Design the removable lower front panel of a medical stand's tower. Technicians take it off to reach the power supply; at other times it meets shoes and disinfectant.

Datum: floor and tower middle, front toward -y. The panel above starts at z = 505.6, with its front at y = -210 and its sides at x = ±228, and the two should read as one surface. Below lies the base cover, a sphere of 3800 mm radius with its crown at z = 241. On each side an upright metal strip has its outer face at x = ±223.9, with M4 threads at y = -92, z = 275 and 470. The strips' air slots begin at y = -68 and must stay open. Inside, a shelf at z = 330 reaches forward to y = -148. 250 a year.

A panel that wraps the front and both sides can be screwed from the sides, so its face stays plain and easy to wipe. I mould it in PC-ABS, with a wall of 4 mm. It ends at y = -75, ahead of the air slots.

The front draws back about 24 mm between the upper joint and the foot, and still clears the shelf. The inner face draws back with it and lies 4 mm behind the outer one all the way down. If it drew back only 2 mm less, the wall would thin to about 2 mm at the foot, where shoes strike it. The foot is curved to follow the base cover with 0.6 mm to spare, and a slide in the tool forms it. The top stops at z = 504.4, which leaves 1.2 mm to the panel above.

Four countersunk M4 screws go into the side strips. The countersinks are about 2.2 mm deep, so some 1.8 mm of wall stays under the heads. These holes point sideways to the tool's opening, so they are drilled in a jig. The sides spread slightly toward the back, which lets the panel leave the core.

CAD program (FreeCAD, mm):

```python
"""Lower panel."""

import math

import FreeCAD as App
import Part
from FreeCAD import Vector

WALL = 4
SEAM = 0.6
DOME_R = 3800
DOME_Z = 241
TOWER_PLAN = [(0, -218, 1500), (136, -213, 10), (147, -201, 10), (226, -190, 12), (227.6, -130, 0), (229, -18, 0), (228, 20, 30), (138, 190, 40)]
TOWER_BOW = [(215, 35), (505, 8), (850, 0), (1250, 0)]  # height, and how far the front stands back there
DOOR_Z = 505
VENT_Y = -75
VENT_X = 223.9
Z = Vector(0, 0, 1)


def outline(corners, z, inset=0.0):
    """A counterclockwise polygon with rounded corners at height z, drawn in by inset."""
    spots = [Vector(x, y, z) for x, y, r in corners]
    bends = []
    for k, (x, y, r) in enumerate(corners):
        come = (spots[k] - spots[k - 1]).normalize()
        go = (spots[(k + 1) % len(spots)] - spots[k]).normalize()
        turn = math.atan2(come.cross(go).z, come.dot(go))
        side = math.copysign(1, turn)
        inward = Z.cross(come + go).normalize()
        spot = spots[k] + inward * (inset / math.cos(turn / 2))
        if r:
            r = max(r - inset * side, 1.0)
        reach = r * math.tan(abs(turn) / 2)
        sag = r / math.cos(turn / 2) - r
        bends.append((spot - come * reach, spot + inward * (sag * side), spot + go * reach))
    edges = []
    for (a, middle, b), following in zip(bends, bends[1:] + bends[:1]):
        if (a - b).Length > 1e-6:
            edges.append(Part.Arc(a, middle, b).toShape())
        if (b - following[0]).Length > 1e-6:
            edges.append(Part.LineSegment(b, following[0]).toShape())
    return Part.Wire(edges)


def both_sides(half):
    """A whole outline from its half at x >= 0."""
    return half + [(-x, y, r) for x, y, r in reversed(half) if x]


CLEARANCE = {4: 4.5}
SCREW_M = 4
GRIP = WALL + 0.2  # the thickness that the screws clamp


def screw_hole(place, way):
    """A clearance hole with a countersink; way points out of the work."""
    r = CLEARANCE[SCREW_M] / 2
    wide = 1.12 * SCREW_M + 0.3
    neck = r - 1.12 * SCREW_M
    shank = Part.makeCylinder(r, neck + GRIP + 0.3, place - way * (GRIP + 0.3), way)
    sink = Part.makeCone(r, wide, 0.3 - neck, place + way * neck, way)
    return shank.fuse(sink)


PANEL_X = VENT_X + WALL + 0.2
LOWER_PANEL_SCREWS = [(Vector(s * PANEL_X, -92, z), Vector(s, 0, 0)) for s in (1, -1) for z in (275, 470)]


def dome(crown):
    """The sphere with that crown."""
    return Part.makeSphere(DOME_R, Vector(0, 0, crown - DOME_R))


def tower_section(z, back, t):
    return outline(both_sides([(x, y + back * (y < -140), r) for x, y, r in TOWER_PLAN]), z, t)


def tower_skin(t=0.0):
    """Drawn in, it keeps its sections' heights, so the wall is as thick at the foot as at the top."""
    return Part.makeLoft([tower_section(z, back, t) for z, back in TOWER_BOW], True, False, False, 8)


def panel_side(z0, z1):
    """What a front panel keeps of the tower. This panel has no notch, so its back edge is straight."""
    return Part.makeBox(520, VENT_Y + 260, z1 - z0, Vector(-260, -260, z0))


LOWER_PANEL = (DOME_Z - 20, DOOR_Z - SEAM)  # from between the skins' lower end and the foot
keep = panel_side(*LOWER_PANEL)
holes = [screw_hole(place, way) for place, way in LOWER_PANEL_SCREWS]

panel = tower_skin().common(keep)
panel = panel.cut(tower_skin(WALL))
panel = panel.cut([dome(DOME_Z + SEAM), *holes])

result = panel
Part.show(result)
```
